- Closes a robot arm's elbow or wrist joint from below and lets the cables cross to the next link. Each arm has two such joints; 150 arms a year.
- Datum: the joint axis and the links' mid-plane.
- Inside is a servo, 33.5 mm wide, with its underside 22 mm below the mid-plane. A 24 mm idler turns beneath it.
- The next link swings 101° each way. Its tongue passes 26 mm below the mid-plane, and its ring has a 51 mm bore, cut back to 41.5 mm from the axis at mid-height. From 15.6 mm out, the tongue curves up into the ring with a radius of 25.9 mm. The cables, a bundle of about 4 mm, enter this ring along its floor.
- The previous link's 60 mm tube ends 19 mm from the axis.
- The upper cover meets this one 4 mm below the mid-plane. It has pilot holes for 2.2 mm tapping screws, 41 mm from the axis, 85° either side of straight ahead.
- Wiped with 70% ethanol. No moulds.

The cables must follow the next link through 202° without being pinched. They leave through a curved slot centred on the joint axis, with a radius of 32.5 mm and 101° of travel each way. At 8.5 mm it is about twice the bundle's width. There the shell lies 20 mm below the mid-plane, which leaves 5 mm above the floor of the ring for the cables.

The rest is a shallow bowl, round about the axis, so the gaps stay the same as the arm turns. Its floor ends at 25.3 mm, 0.7 mm clear of the tongue's flat part, with a 24.6 mm hole for the idler. The floor's lowest step is only 38 mm across, because the tongue curves up into the ring. With a step of 42 mm, the gap at its edge would be only 0.25 mm. Sintering's usual 0.3 mm either way and the paint can use that up, and the floor would rub. At 38 mm the gap is 0.55 mm. Its rim, 47.5 mm in radius, passes the ring by 0.8 mm. A 60.7 mm bore fits round the tube.

The two screw pillars stand just outside the slot. The screws' heads sink into 4.6 mm counterbores, above which 3 mm of material is clamped.

PA12 is laser-sintered, because 300 a year must do without a mould, then smoothed and painted.

The part in OpenSCAD (millimetres):

```openscad
// Joint cover bottom.

$fn = 96;

PLAY = 0.3;
BIG_W = 33.5;
BIG_H = 44;
BIG_HORN_D = 24;
FOLD = 101;
TUBE_D = 60;
TUBE_SHORT = 19;
COVER_R = 48;
COVER_H = 27.5;
COVER_TOP = 25.3;
COVER_SEAM = -4;
COVER_WALL = 2;

SCREW_R = COVER_R - 7;
ROUND_FN = 180;
eps = 0.01;

module ellipse(a, b) {
    scale([a, b]) circle(r = 1, $fn = ROUND_FN);
}

// Revolves the part of a profile outside r_min and below the seam.
module revolve_below_seam(r_min) {
    rotate_extrude($fn = ROUND_FN)
        intersection() {
            children();
            translate([r_min, -COVER_H])
                square([COVER_R - r_min, COVER_H + COVER_SEAM]);
        }
}

module cover_section() {
    difference() {
        union() {
            intersection() {
                ellipse(COVER_R, COVER_H);
                square([2 * COVER_R, 2 * COVER_TOP - 1.6], center = true);
            }
            offset(r = 0.7, $fn = 32)
                square([38 - 1.4, 2 * COVER_TOP - 1.4], center = true);  // clears the tongue's curve
        }
        intersection() {
            ellipse(COVER_R - COVER_WALL, COVER_H - COVER_WALL);
            square([2 * COVER_R, BIG_H], center = true);
        }
    }
}

module at_cover_screws() {
    for (s = [1, -1])
        rotate([0, 0, s * 85]) translate([SCREW_R, 0, 0]) children();
}

module screw_bosses() {
    intersection() {
        revolve_below_seam(COVER_R / 2) ellipse(COVER_R - 1, COVER_H - 1);
        translate([0, 0, -COVER_H - 1])
            linear_extrude(height = COVER_H + 1)
                at_cover_screws()
                    hull() {
                        circle(d = 7);
                        translate([0.4 * SCREW_R, 0]) circle(d = 7);
                    }
    }
}

module screw_holes() {
    at_cover_screws() {
        translate([0, 0, COVER_SEAM - 3 - eps]) cylinder(d = 2.4, h = 3 + 2 * eps);
        translate([0, 0, COVER_SEAM - 23]) cylinder(d = 4.6, h = 20);
    }
}

// A slot of width d along an arc of radius r, from -swing to swing.
module slot_arc(r, swing, d) {
    function polar(r, a) = r * [cos(a), sin(a)];
    polygon(concat(
        [for (a = [-swing:2:swing]) polar(r + d / 2, a)],
        [for (b = [6:6:174]) polar(r, swing) + polar(d / 2, swing + b)],
        [for (a = [swing:-2:-swing]) polar(r - d / 2, a)],
        [for (b = [186:6:354]) polar(r, -swing) + polar(d / 2, b - swing)]
    ));
}

// The lower half of a flattened ball round a servo, with the cable's slot below.
difference() {
    union() {
        revolve_below_seam(BIG_HORN_D / 2 + PLAY) cover_section();
        screw_bosses();
    }
    screw_holes();

    // cable's slot
    translate([0, 0, -COVER_H])
        linear_extrude(height = COVER_H)
            slot_arc(COVER_R - 15.5, FOLD, 8.5);

    // servo
    translate([-COVER_R, -BIG_W / 2 - 0.2, -BIG_H / 2])
        cube([COVER_R, BIG_W + 0.4, BIG_H]);

    // tube
    translate([0.3 - TUBE_SHORT, 0, 0])
        rotate([0, -90, 0])
            cylinder(d = TUBE_D + 0.7, h = COVER_R, $fn = ROUND_FN);
}
```
